Two plates in the base of an indoor robot are held apart by four wheel guides and four columns. The column is to be designed here.

- The lower plate's top is the datum, z 0; the upper plate's underside is at z 127. Columns and guides must agree in length, so that the upper plate lies flat.
- The lower plate is painted steel, 4 mm thick. Both plates have 9 mm holes on the column's axis. An M8 screw enters from each side and reaches 16 mm past the plate's face.
- Load on each column: 350 N along it, either way, and 25 N sideways at the top, when somebody pushes the robot.
- The column must not loosen as the robot crosses door sills.
- Dry indoor air, no view from outside.
- 400 a year.

A plain round bar with a thread in each end is enough. I take 16 mm aluminium 6061-T6, which leaves a 4 mm wall round an M8 thread and a ring outside the plates' 9 mm holes to clamp on.

The loads are small. With both ends clamped, 25 N sideways bends it with 25 × 127 / 2 = 1,590 N mm. At the threaded end the section modulus is about 377 mm³, so the stress is 4 MPa. The 350 N adds about 2 MPa.

The bar is faced to 127 mm on the lathe, which sets the length and squares the ends in the same operation. Each thread is 20 mm deep, with 5 mm more of core hole for the tap. The screws use 16 mm of it, twice their diameter, which suits aluminium and allows a firm preload. Preload alone won't keep them tight over door sills: the lower screw clamps only 4 mm of plate, so it stretches very little and loses much of its preload as the paint settles. Both screws therefore take medium thread-locker. The edges have 0.5 mm chamfers.

CAD program (build123d, mm):

```python
"""Chassis post."""

import math
from build123d import *

SHELL = 3
SLOT_Z = 205
PLATE = 3
CHASSIS_Z = 68
CHASSIS_T = 4
FLOOR = CHASSIS_Z + CHASSIS_T
LIDAR_PLATE_Z = SLOT_Z - SHELL - PLATE
POST_D = 16


def tan(degrees):
    return math.tan(math.radians(degrees))


def outline(points, plane=Plane.XY):
    """A face through points (x, y), or (x, y, radius) at a rounded corner."""
    with BuildSketch(mode=Mode.PRIVATE) as sketch:
        Polygon(*[p[:2] for p in points], align=None)
        for p in points:
            if len(p) == 3:
                fillet(sketch.vertices().sort_by_distance((*p[:2], 0))[0], p[2])
    face = sketch.sketch.face()
    return plane.location * (face if face.normal_at().Z > 0 else -face)


def spun(profile):
    """A solid of revolution about z through points (radius, z)."""
    return Solid.revolve(outline(profile, Plane.XZ), 360, Axis.Z)


POST_L = LIDAR_PLATE_Z - FLOOR
POST_THREAD, THREAD_SPARE = 20, 5


def blind_thread(d, z, inward, length):
    """A tapped hole along z, with its core hole and the drill's point."""
    core, depth = (d - {6: 1, 8: 1.25}[d]) / 2, length + THREAD_SPARE
    return spun([(0, z), (d / 2, z), (d / 2, z + inward * length), (core, z + inward * length), (core, z + inward * depth), (0, z + inward * (depth + core * tan(31)))])


def post_profile(d):
    return [(d / 2 - 0.5, 0), (d / 2, 0.5), (d / 2, POST_L - 0.5), (d / 2 - 0.5, POST_L)]


d = POST_D
thread = 8

with BuildPart() as piece:
    with BuildSketch(Plane.XZ):
        Polygon((0, 0), *post_profile(d), (0, POST_L), align=None)
    revolve(axis=Axis.Z)
    add([blind_thread(thread, 0, 1, POST_THREAD), blind_thread(thread, POST_L, -1, POST_THREAD)], mode=Mode.SUBTRACT)

result = piece.part
```
